Weight plates are hung on the leg lever of a training bench. Design the bar that carries them. Datum: the front face of the lever's hanging arm, with distances along the bar.

- The arm is steel box tube 50 x 50 x 2. The bar rises 13 degrees forward from square to it, so that plates slide toward the arm.
- A 4 mm stop disc sits on the bar with its front face at 69 mm.
- Plates have a bore of 25.4 mm and must slide on by hand over the paint.
- Room for at least 160 mm of plates, plus a collar 8 mm thick.
- A closed sleeve for larger plates also slips over the bar up to the disc, and has room for 215 mm of bar.
- Load: 450 N, at worst at the outer end.
- Yearly need: 3,000.

Plates with a 25.4 mm bore leave little choice outside: 25 mm tube, which still slides with a coat of powder. Inside there is a choice. Solid bar would weigh 1.3 kg. Tube with a 3 mm wall weighs 0.55 kg and has a section modulus of 1,022 mm³, so 450 N at 278 mm gives 122 MPa. S235 carries that.

The bar reaches 278 mm forward of the arm. That leaves 209 mm beyond the disc: 201 mm for plates with the collar on, and still short enough for the closed sleeve.

Behind the datum it runs on for 57 mm, right through the arm. At 13 degrees the crossing takes 51 mm, so about 6 mm stands out at the back. The bar can then be welded at both walls, which hold it as a couple instead of one thin wall bending. It is sawn square at both ends and powder coated with the lever.

The model, in CadQuery:

```python
"""Horn."""

import cadquery as cq

SQUARE = (50, 50, 2)
HORN_PIPE = (25, 3)
HALF = SQUARE[0] / 2
HORN_L = 278
HORN = (HORN_PIPE, -HORN_L, 2 * HALF + 7)


def tube(section, start, end):
    """A sawn length of round tube along X."""
    diameter, wall = section
    return (
        cq.Workplane("YZ", origin=(start, 0, 0))
        .circle(diameter / 2)
        .circle(diameter / 2 - wall)
        .extrude(end - start)
    )


result = tube(*HORN)
```
